Floor of the upper of two stacked bays in a delivery robot; it also ties the frame's four posts together. Datum: deck top z = 0, centreline x = 0, y = 0 at the inner face of the bay's front mask, rearward positive.

- Posts: inner faces at x = ±156, M4 threads at y = 113.5 and 377.5, z = -15.
- Lower bay's mask: inner face y = 0, M4 screws at x = ±90, z = -89.
- Rear panel: inner face y = 464.5, M4 screws at x = ±100, z = -15.
- Brackets on top, each with an M4 screw from above: x = ±110, y = 391.5 and x = ±60, y = 439.5.
- Cable holes: 25 mm at (54, 389.5), 16 mm at (±32, 442.5).
- Free height below: 110 mm.
- Load: 100 N of goods and about 20 N of liner, on a pad in the middle.
- Screws are driven where no spanner reaches behind.
- 1,000 a year; keep it light.

Every neighbour except the brackets fastens to a vertical face, so the deck is a tray turned upside down: one flat web with four flanges bent down. It is laser-cut and bent from 2 mm 5052 aluminium, which bends well and keeps the frame light.

The side flanges lie on the posts and take the load. Even if all 120 N sat on the centreline, the moment would be 120 × 312 / 4 = 9,360 N mm. Over the flanges' length of 294 mm the section is 196 mm³, so the stress is 48 MPa, far below yield.

The side and rear flanges are 26 mm deep, enough for screws at 15. The front one is 100 mm deep, because it must reach the lower mask's screws at 89. The flanges stop at least 32 mm short of the web's corners, so the four bends don't run into each other. The rear corners are cut off at 16 mm because the rear panel is rounded there to an inner radius of 72 mm: square ones would clear it by only 0.5 mm, cut ones clear it by 3.7 mm. The front corners are cut alike.

Two millimetres is too thin for a good M4 thread. The holes for the covers and brackets are therefore 5.4 mm, for clinch nuts; those at the posts are plain 4.5 mm.

The part in build123d (millimetres):

```python
"""Middle deck. The floor of the upper bay, with its top on z = 0 and four flanges; y = 0 here lies 217.5 mm behind the mask's inner face"""

from functools import cache
from build123d import *

WALL = 3
HALF_D = 250
REAR_SCREW_X = 100
RELEASE_EAR = (60, -10, -14)
LINER_WALL = 2.5
LINER_INSET = 30
APRON_H = 100
BAY_PITCH = 373
MASK_SCREW = (90, 284)
LINER_BOSS_X = 110
LINER_BOSS_Y = 160
SHEET = 2
M4_CLEAR = 4.5
CLINCH_HOLE = 5.4
GROMMET_HOLE = 25
SMALL_GROMMET_HOLE = 16
LEVER_R = 62
CONDUIT_HOLES = {"top plate": (149, LEVER_R), "bay deck": (160, LEVER_R), "middle deck": (32, 225)}
FOOT_HOLE = 14
TRUNK_AT = (54, 172)
POST_X = 156
POST_DECK_Y = -104
UPRIGHT_AT = (166, 160)
FLANGE_H, FLANGE_W, FLANGE_HOLE = 26, 240, 15
MASK_Y = LINER_INSET + LINER_WALL - HALF_D
X, Y, Z = Vector(1, 0, 0), Vector(0, 1, 0), Vector(0, 0, 1)
SIDES = (1, -1)
UNDER = (Align.CENTER, Align.CENTER, Align.MAX)


def at(point, way=Z, across=None):
    """A place at point, with its z along way and its x along across."""
    return Plane(origin=point, x_dir=across or (Y if abs(way.X) > 0.9 else X), z_dir=way).location


def pair(*points):
    """Each point and its mirror image on the left."""
    return [(side * x, *rest) for x, *rest in points for side in SIDES]


def bent(points, t):
    """The section of a bent sheet: one face runs through the points, the metal lies to its left; inner radius t."""
    path = [Vector(*point) for point in points]
    ways = [(b - a).normalized() for a, b in zip(path, path[1:])]
    lefts = [Z.cross(way) for way in ways]
    other = [point + (a + b) * (t / (1 + a.dot(b))) for point, a, b in zip(path, [lefts[0], *lefts], [*lefts, lefts[-1]])]
    with BuildSketch() as section:
        Polygon(*path, *other[::-1], align=None)
        for k in range(1, len(path) - 1):
            inner, outer = (other[k], path[k]) if ways[k - 1].cross(ways[k]).Z > 0 else (path[k], other[k])
            fillet(section.vertices().sort_by_distance(inner)[0], t)
            fillet(section.vertices().sort_by_distance(outer)[0], 2 * t)
    return section.sketch


def holes(points, d):
    """Through holes along z in the part that is being built."""
    with Locations(*points):
        Hole(d / 2)


def bores(places, d, depth):
    """Holes that go in against each place's z."""
    with Locations(*places):
        Cylinder(d / 2, depth, align=UNDER, mode=Mode.SUBTRACT)


@cache
def angle(foot, height, width, t=SHEET):
    """An angle bracket: its heel lies along y, its foot along x, its upright along z."""
    with BuildPart() as bracket:
        with BuildSketch(Plane.XZ):
            add(bent([(0, height), (0, 0), (foot, 0)], t))
        extrude(amount=width / 2, both=True)
        tips = bracket.edges().filter_by(Axis.X).group_by(Axis.Z)[-1]
        fillet(tips + bracket.edges().filter_by(Axis.Z).group_by(Axis.X)[-1] if foot > 3 * t else tips, 3)
    return bracket.part


RELEASE_FEET = pair((RELEASE_EAR[0], HALF_D + RELEASE_EAR[2] - FOOT_HOLE))
LINER_FEET = pair((LINER_BOSS_X, LINER_BOSS_Y + FOOT_HOLE))

heel, back = 2 * SHEET, HALF_D - WALL
side_y = (POST_DECK_Y + UPRIGHT_AT[1]) / 2
with BuildPart() as deck:
    with BuildSketch() as web:
        with Locations((0, (MASK_Y + back) / 2)):
            Rectangle(2 * (POST_X - heel), back - MASK_Y - 2 * heel)
        chamfer(web.vertices(), 16)
    extrude(amount=-SHEET)
    add(at((0, MASK_Y, 0), -Z, Y) * angle(3 * SHEET, APRON_H, FLANGE_W))
    add(at((0, back, 0), -Z, -Y) * angle(3 * SHEET, FLANGE_H, FLANGE_W))
    with Locations(*[at((side * POST_X, side_y, 0), -Z, -X * side) for side in SIDES]):
        add(angle(3 * SHEET, FLANGE_H, UPRIGHT_AT[1] - POST_DECK_Y + 30))
    holes([TRUNK_AT], GROMMET_HOLE)
    holes(pair(CONDUIT_HOLES["middle deck"]), SMALL_GROMMET_HOLE)
    holes(LINER_FEET + RELEASE_FEET, CLINCH_HOLE)
    bores([at((x, MASK_Y, z - BAY_PITCH), -Y) for x, z in pair(MASK_SCREW)], CLINCH_HOLE, SHEET)
    bores([at(point, Y) for point in pair((REAR_SCREW_X, back, -FLANGE_HOLE))], CLINCH_HOLE, SHEET)
    bores([at((side * POST_X, y, -FLANGE_HOLE), X * side) for y in (POST_DECK_Y, UPRIGHT_AT[1]) for side in SIDES], M4_CLEAR, SHEET)

result = deck.part
```
